Two roller brushes scrub under a cleaning robot, and I need the body that joins their two end plates and keeps the spray in. Datum: deck centre, y positive to the rear, z from the floor. The rollers are 95 in diameter, with axes at y ±84 and z 47.5. The end plates' inner faces are at x ±253. A 12 mm spray pipe runs across at y −124, z 97; its hose nipple, 9 mm in diameter, points up at x −130. An axle frame stands at y = +142, and the deck shifts up to 0.6 mm toward it as it lifts. In front, stay behind y = −141.5, where the edge of the nose plate stands. A lift pushes down on the top with up to 490 N at y +36, mid-width, and links are anchored on the top at x ±86. Keep 20 mm off the floor. It's always wet, with detergent. 1,000 a year.

One sheet bent into an upside-down U closes the deck on three sides and acts as the beam between the end plates. It is 3 mm stainless 304, since it is always wet and everything around it gets welded to it. It is 506 mm long, to fit between the plates, and 274 wide. That leaves 2.5 mm between each roller and the wall, and 4.4 mm to the axle frame at the closest point. With the brushes on the floor, the nose plate is 4.5 mm ahead of the front wall. The top's underside is at z = 103, 8 mm over the bristles and right on the spray pipe, which can be welded there. The walls end 28 mm above the floor, low enough to catch spray and high enough for litter to pass. The lift's 490 N at mid-span makes 62 N m, and the U section, at 653,000 mm⁴, sees about 6 MPa as a beam. The flat top works harder: it takes the lift between the walls, 268 mm apart, and bends there as a 3 mm plate. On a foot about 30 mm square that makes some 100 MPa, half of the 205 MPa at which 304 yields. The only hole, 9.5 mm, passes the nipple. Its edge is just 2.25 mm from the start of the bend, where two sheet thicknesses, 6 mm, are usual, and bending would pull it oval if it were cut in the flat sheet. The spray pipe fixes its place, so it is left out of the flat sheet and drilled from above after bending, in a jig that stops against the front wall. That is one more operation on each hood.

CAD program (build123d, mm):

```python
"""Deck hood."""

import math
from build123d import *

SIDES = (1, -1)
Z = Vector(0, 0, 1)


def drill(places, d, deep=12, above=1):
    """Holes from each place along its -z."""
    add([Solid.make_cylinder(d / 2, deep + above, Plane(p).offset(-deep)) for p in places], mode=Mode.SUBTRACT)


def outline(points, radius=0):
    """A flat shape; a third number rounds that corner differently."""
    edges, corners = [], []
    for k, point in enumerate(points):
        p, a, b = (Vector(*points[i % len(points)][:2]) for i in (k, k - 1, k + 1))
        r, u, v = point[2] if len(point) > 2 else radius, (a - p).normalized(), (b - p).normalized()
        half = math.radians(u.get_angle(v)) / 2
        corners.append((p + u * (r / math.tan(half)), p + (u + v).normalized() * (r / math.sin(half) - r), p + v * (r / math.tan(half)), r))
    for (a, m, b, r), following in zip(corners, corners[1:] + corners[:1]):
        edges += [Edge.make_three_point_arc(a, m, b)] if r else []
        edges += [Edge.make_line(b, following[0])] if (b - following[0]).length > 1e-6 else []
    face = Face(Wire(edges))
    return face if face.normal_at().Z > 0 else -face


def bent(line, t, r=None):
    """The section of a sheet whose middle runs through these points, with the inner radius r at each bend."""
    p, r, sides = [Vector(*v) for v in line], r or t, []
    ways = [(b - a).normalized() for a, b in zip(p, p[1:])]
    for s in SIDES:
        side = []
        for k, point in enumerate(p):
            u, v = ways[max(k - 1, 0)], ways[min(k, len(ways) - 1)]
            corner = point + Z.cross(u + v) * (s * t / 2 / (1 + u.dot(v)))
            side.append((corner.X, corner.Y, 0 if k in (0, len(ways)) else r if u.cross(v).Z * s > 0 else r + t))
        sides.append(side)
    return outline(sides[0] + sides[1][::-1])


def prism(face, plane, start, end, mode=Mode.ADD):
    """Extrudes a flat shape from start to end along the plane's normal."""
    with BuildSketch(plane.offset(start), mode=Mode.PRIVATE) as sketch:
        add(face)
    extrude(sketch.sketch, amount=end - start, dir=plane.z_dir, mode=mode)


SIDE_VIEW = Plane.YZ
TAIL_D = 9
DECK_HALF = 137
DECK_TOP = 106
DECK_T = 3
PLATE_X = 253
SPRAY_Y = -124

y, top = DECK_HALF - DECK_T / 2, DECK_TOP - DECK_T / 2
with BuildPart() as hood:
    prism(bent([(-y, 28), (-y, top), (y, top), (y, 28)], DECK_T), SIDE_VIEW, -PLATE_X, PLATE_X)
    drill([Pos(-130, SPRAY_Y, DECK_TOP)], TAIL_D + 0.5)  # drilled after bending, since the bend is so near

result = hood.part
```
